- Passes the drive from the second to the third stage of a small robot's wheel gearing.
- It turns freely on a fixed 3 mm steel pin, in grease, at up to 720 rpm.
- Along the pin, from one datum: an acetal gear 5 mm wide sits fixed on this part from 0 to 5; its bore will be made to suit.
- The driven gear lies from 6 to 13: 75 teeth, module 0.5, 20° pressure angle, acetal, centre distance 23.75 mm.
- Fixed shoulders at −0.3 and 13.8 limit its end play.
- Peak torque 0.37 N m; peak tooth force 75 N.
- 30 a year.

A centre distance of 23.75 mm with 75 teeth leaves 20 teeth for this pinion. It is turned in brass C360, knurled and hobbed. Brass cuts cleanly, runs on the greased steel pin without a bush, and pairs well with acetal.

The seat for the acetal gear is 7.08 mm across and 5 mm long. It is smaller than the 8.75 mm root of the teeth, so the gear is pressed on until it meets their ends. The knurl carries 370 N mm / (2π × 3.5² × 5) = 1 MPa of shear in the acetal. A 0.4 mm chamfer starts the press.

The teeth are 8.5 mm long and overlap the driven gear by 1 mm and 0.5 mm, so the part's own end float does not narrow the contact. At 13.5 mm overall the part has 0.6 mm of float between its shoulders. The bore is 3.03 mm.

The part in CadQuery (millimetres):

```python
"""Second lay pinion."""

import math
import cadquery as cq

MODULE, BACKLASH, PRESSURE_ANGLE = 0.5, 0.05, 20
STAGES = (18, 63), (18, 68), (20, 75)  # teeth of pinion and wheel, from the motor on
GEAR_X = (81.5, 85.5), (86.5, 91.5), (92.5, 99.5)  # faces of the three wheels
PINION_X = (81, 86.5), (85.5, 92), (91.5, 100)  # their pinions' teeth
SEAT_D, GEAR_PRESS = 7, 0.08  # knurled seats of the lay wheels
PIN_D = 3
PIN_PLAY = 0.03


def teeth(count, z):
    """An involute spur gear's outline, with a tooth on +x."""
    pitch = MODULE * count / 2
    base, tip, root = pitch * math.cos(math.radians(PRESSURE_ANGLE)), pitch + MODULE, pitch - 1.25 * MODULE
    involute = lambda r: math.tan(math.acos(base / r)) - math.acos(base / r)
    half = lambda r: (math.pi * MODULE / 2 - BACKLASH) / (2 * pitch) + involute(pitch) - involute(max(r, base))
    point = lambda r, k, way: (r * math.cos(k * math.tau / count + way * half(r)), r * math.sin(k * math.tau / count + way * half(r)))
    foot = max(base, root)
    middle = (foot + tip) / 2
    outline = cq.Workplane("XY", origin=(0, 0, z)).moveTo(*point(root, 0, -1))
    for k in range(count):
        if k > 0:
            outline = outline.lineTo(*point(root, k, -1))
        if root < base:
            outline = outline.lineTo(*point(base, k, -1))
        outline = (
            outline.threePointArc(point(middle, k, -1), point(tip, k, -1))
            .lineTo(*point(tip, k, 1))
            .threePointArc(point(middle, k, 1), point(foot, k, 1))
        )
        if root < base:
            outline = outline.lineTo(*point(root, k, 1))
    return outline.close()


def width(faces):
    return faces[1] - faces[0]


stage = 2

seat = width(GEAR_X[stage - 1])
pinion = (
    cq.Workplane("XY")
    .circle((SEAT_D + GEAR_PRESS) / 2)
    .extrude(seat)
    .faces("<Z")
    .chamfer(0.4)
    .union(teeth(STAGES[stage][0], seat).extrude(width(PINION_X[stage])))
    .faces(">Z")
    .workplane(origin=(0, 0, 0))
    .hole(PIN_D + PIN_PLAY)
)

result = pinion
```
